Each end of a manipulator's two hollow links, 80 to 96 mm wide, turns with a 25 mm pin in a fork whose inner faces are 150 mm apart. This part joins the link to the pin and keeps two ball bearings (25 × 62 × 17 mm) apart; their inner faces are 148 mm apart, and a shim ring of 25 × 35 mm, picked up to 2 mm thick, lies at each end. It may touch only what turns with the link, never the bearings' seals or outer rings. Each bearing carries up to 7 kN. A machine has four, which makes 100 a year.

A round spacer that passes through the link does both jobs. It is turned from S355 bright bar, which welds readily into the link, and its bore is reamed after welding because the heat pulls it out of true.

The length is 146 mm, which leaves 1 mm at each end for a nominal shim. A thicker or thinner one then takes up the error of a welded fork. The last 3 mm at each end is reduced to 35 mm, the shim's own diameter, so the clamping force reaches only the inner rings.

The body is 45 mm. From the wall of an 80 mm link to the bearing's middle is 42.5 mm, so 7 kN bends it with 298 N m. The 45/25 mm section has a modulus of 8,100 mm³, which gives 37 MPa.

CAD program (CadQuery, mm):

```python
"""Link hub."""

import cadquery as cq

EDGE = 0.5
PIVOT_BEARING = (25, 62, 17)
HUB_LENGTH = 146
HUB_NOSE = 3
PIVOT_HUB = (45, 35)

sizes = PIVOT_HUB
bore = PIVOT_BEARING[0]

(outside, nose), end, step = sizes, HUB_LENGTH / 2, HUB_LENGTH / 2 - HUB_NOSE

result = (
    cq.Workplane("XY")
    .cylinder(2 * step, outside / 2)
    .edges("%CIRCLE")
    .chamfer(EDGE)
    .union(cq.Workplane("XY").cylinder(2 * end, nose / 2))
    .cut(cq.Workplane("XY").cylinder(2 * end, bore / 2))
    .edges("%CIRCLE")
    .edges(cq.selectors.RadiusNthSelector(0))
    .chamfer(EDGE)
)
```
